- Turns the ball of a hand valve from a knob, and keeps 42 bar of refrigerant from coming out along itself.
- Datum: the valve body's front face, outward positive.
- Ball: 10 mm, centre at -16.5, with a slot 2.6 mm wide whose floor is at -13.8. The slot stands upright when the valve is shut.
- Body: an 11 mm room down to -9.8, then a 6.5 mm hole to the ball.
- Gland, fitted after the spindle: 8 mm bore from -7 to 5.5, opened to 8.8 at its inner end. The seal is an O-ring, 5.5 x 1.5.
- Knob: a socket from 6.1 to 17.8, 7.62 mm round with flats 5.62 apart, narrowing slightly inward. Its flats lie crosswise to the ball's slot.
- A hard twist is about 1 N·m.
- Two per machine, 4,000 a year.

Pressure tries to shoot the spindle out: 42 bar on the 8 mm bore is 211 N. So it goes in from inside the gland and has a 10 mm collar, 2.5 thick, that can't pass. The collar bears on the ring outside the gland's chamfer, 17.7 mm², at 12 MPa.

I turn it from C360 brass, which cuts quickly and slides well in the gland. The stem is 7.96 mm. Its O-ring groove is 5.6 mm across, which squeezes the 1.5 mm ring to 1.2.

The tang is 2.5 mm thick and ends at -13.4, 0.4 mm short of the slot's floor. The collar can go in 0.2 mm before it meets the body, so a gap of only 0.2 mm would leave nothing for tolerances, and pushing the knob on could press the tang against the ball. With 0.4, 0.2 mm stays free even with the collar on the body. It stands upright when shut, so the ball can slide along it on to the lower seat. A 1 N·m twist puts about 100 MPa of shear in the tang, the weakest place, which half-hard brass stands.

The outer 12 mm has flats 5.5 apart for the torque and a 7.5 mm knurl that grips in the knob's narrowing socket.

The part in CadQuery (millimetres):

```python
"""Spindle."""

import cadquery as cq

GALLERY = cq.Vector(16.5, 0, -8)
BALL_SLOT = 2.6
SLOT_FLOOR = 2.7
STEM_L = 17.5
STEM_FLATS = 5.5
KNURL_D = 7.5
KNURL_L = 12
STEM_RING = -3.5
COLLAR_D, COLLAR_Z, TANG_D, TANG_T, TANG_L, TANG_Z = 10, -9.6, 6, BALL_SLOT - 0.1, 2.8, SLOT_FLOOR + 0.4 - GALLERY.x  # the tang clears the slot's floor even with the collar on the body
GLAND_L = 7
SPINDLE = [(TANG_D / 2, TANG_Z), (TANG_D / 2, COLLAR_Z), (COLLAR_D / 2, COLLAR_Z), (COLLAR_D / 2, -GLAND_L - 0.1), (3.98, -GLAND_L - 0.1),
           (3.98, STEM_RING - 1.05), (2.8, STEM_RING - 1.05), (2.8, STEM_RING + 1.05), (3.98, STEM_RING + 1.05),
           (3.98, STEM_L - KNURL_L), (KNURL_D / 2, STEM_L - KNURL_L), (KNURL_D / 2, STEM_L - 0.5), (3.3, STEM_L)]


def flats(width, z0, z1, angle=0):
    """The two blocks to cut away, leaving the width between them."""
    return (
        cq.Workplane("XY", origin=(0, 0, z0))
        .rarray(1, width + 10, 1, 2)
        .rect(30, 10)
        .extrude(z1 - z0)
        .rotate((0, 0, 0), (0, 0, 1), angle)
    )


spindle = (
    cq.Workplane("XZ")
    .polyline([(0, TANG_Z), *SPINDLE, (0, STEM_L)])
    .close()
    .revolve(360, (0, 0), (0, 1))
    .cut(flats(STEM_FLATS, STEM_L - KNURL_L, STEM_L))
    .cut(flats(TANG_T, TANG_Z, TANG_Z + TANG_L, 90))  # upright when shut, so that the ball floats on to its seat
)

result = spindle
```
